- The fixed outer gear of a planetary stage. It also joins the bearing housing in front to the motor's adapter behind and centres one on the other.
- Three planets mesh with it: 14 teeth, module 0.7, 20 degrees, shift 0.35, axes 11.2 from the centre. From its front face as datum, they lie at 2.4 to 11.6.
- A 35.49 spigot enters 1.7 from each end. A loose 0.3 washer lies in front of the rear one.
- Four M4 screws pass through on a 42 circle, at 45 degrees to the vertical. A 3 dowel passes 21.5 above the centre.
- Neighbours are 52 across; nothing may stand out beyond them.
- 60 N at each mesh, 2.9 N·m in all.
- Grease inside, oil mist outside.
- 2,000 a year. Sizes in mm.

The centre distance gives the teeth: 14 + 2 x 11.2 / 0.7 = 46. Their roots reach 34.4 mm, inside the 35.5 mm registers, so one broach can pass straight through and leave both registers whole.

The part is turned from 42CrMo4 tube, drilled and broached. The teeth are hardened, then both registers are ground, so that hardening distortion does not spoil the centring. Black finish protects the outside.

Each recess is 2.2 mm deep. In front that clears the spigot by 0.5 mm; behind, it leaves the washer 0.2 mm of play. Between them stand 9.6 mm of teeth, 0.2 mm longer than the planets at each end, so the whole length is 14 mm.

The dowel hole is 3.2 mm, so the dowel only sets the angle. Friction holds the torque: four screws at just 1 kN each give 4,000 x 0.1 x 0.021 = 8.4 N·m. The thinnest wall, 1.1 mm, is between register and screw hole.

The part in CadQuery (millimetres):

```python
"""Ring gear."""

from math import acos, cos, degrees, pi, radians, sin, tan
import cadquery as cq

EDGE = 0.2
MOUTH = 0.3
BODY_D = 52
TIE_PCD = 42
TIE_HOLE = 4.3
TIE_ANGLE = 45
SPIGOT_D = 35.5
RECESS_H = 2.2
DOWEL_HOLE = 3.2
DOWEL_XY = (0, 21.5)
MODULE, PRESSURE_ANGLE, THINNING = 0.7, 20, 0.04
RING_Z = 46
PLANET_SHIFT = 0.35
RING_L, RING_BORE = 14, 31.5


def polar(r, angle):
    return r * cos(radians(angle)), r * sin(radians(angle))


def tip_d(teeth, shift):
    return MODULE * (teeth + 2 + 2 * shift)


def tooth_flanks(teeth, shift, thinning, foot_r, top_r):
    """For each tooth its rising and its falling involute flank, as points; the first tooth stands on +x."""
    alpha = radians(PRESSURE_ANGLE)
    base_r = MODULE * teeth / 2 * cos(alpha)
    at_base = (pi / 2 + 2 * shift * tan(alpha) - thinning / MODULE) / teeth + tan(alpha) - alpha
    radii = [foot_r + (top_r - foot_r) * (k / 4) ** 1.4 for k in range(5)]
    rolls = [acos(min(base_r / r, 1)) for r in radii]
    flank = [(r, degrees(at_base - tan(roll) + roll)) for r, roll in zip(radii, rolls)]
    return [([polar(r, 360 * k / teeth - half) for r, half in flank], [polar(r, 360 * k / teeth + half) for r, half in flank[::-1]]) for k in range(teeth)]


def toothed(flanks, crest_r, root_r):
    """The closed wire of a gear's outline: flanks joined by arcs through each crest and root."""
    pitch = 360 / len(flanks)
    outline = cq.Workplane("XY")
    for k, (rising, falling) in enumerate(flanks):
        outline = (
            outline.spline(rising)
            .threePointArc(polar(crest_r, pitch * k), falling[0])
            .spline(falling)
            .threePointArc(polar(root_r, pitch * (k + 0.5)), flanks[(k + 1) % len(flanks)][0][0])
        )
    return outline.close()


def ring_outline():
    """The room inside the ring gear: its tooth gaps have the form of outer teeth."""
    working_r = tip_d(RING_Z, PLANET_SHIFT) / 2 + 0.05 * MODULE
    return toothed(tooth_flanks(RING_Z, PLANET_SHIFT, -THINNING, RING_BORE / 2, working_r), working_r + 0.2 * MODULE, RING_BORE / 2)


def ring_section(bore):
    """The half section that the ring is revolved from, as points (radius, z)."""
    inner, spigot, body = bore / 2, SPIGOT_D / 2, BODY_D / 2
    return [
        (inner, RECESS_H),
        (spigot, RECESS_H),
        (spigot, MOUTH),
        (spigot + MOUTH, 0),
        (body - EDGE, 0),
        (body, EDGE),
        (body, RING_L - EDGE),
        (body - EDGE, RING_L),
        (spigot + MOUTH, RING_L),
        (spigot, RING_L - MOUTH),
        (spigot, RING_L - RECESS_H),
        (inner, RING_L - RECESS_H),
    ]


ring = (
    cq.Workplane("XZ")
    .polyline(ring_section(RING_BORE - 1))
    .close()
    .revolve(360, (0, 0), (0, 1))
    .cut(ring_outline().extrude(RING_L))
)
ring = (
    ring.faces(">Z")
    .workplane(origin=(0, 0, RING_L))
    .polarArray(TIE_PCD / 2, TIE_ANGLE, 360, 4)
    .hole(TIE_HOLE)
)
ring = (
    ring.faces("<Z")
    .workplane(origin=(*DOWEL_XY, 0))
    .cskHole(DOWEL_HOLE, DOWEL_HOLE + 2 * MOUTH, 90)
)

result = ring
```
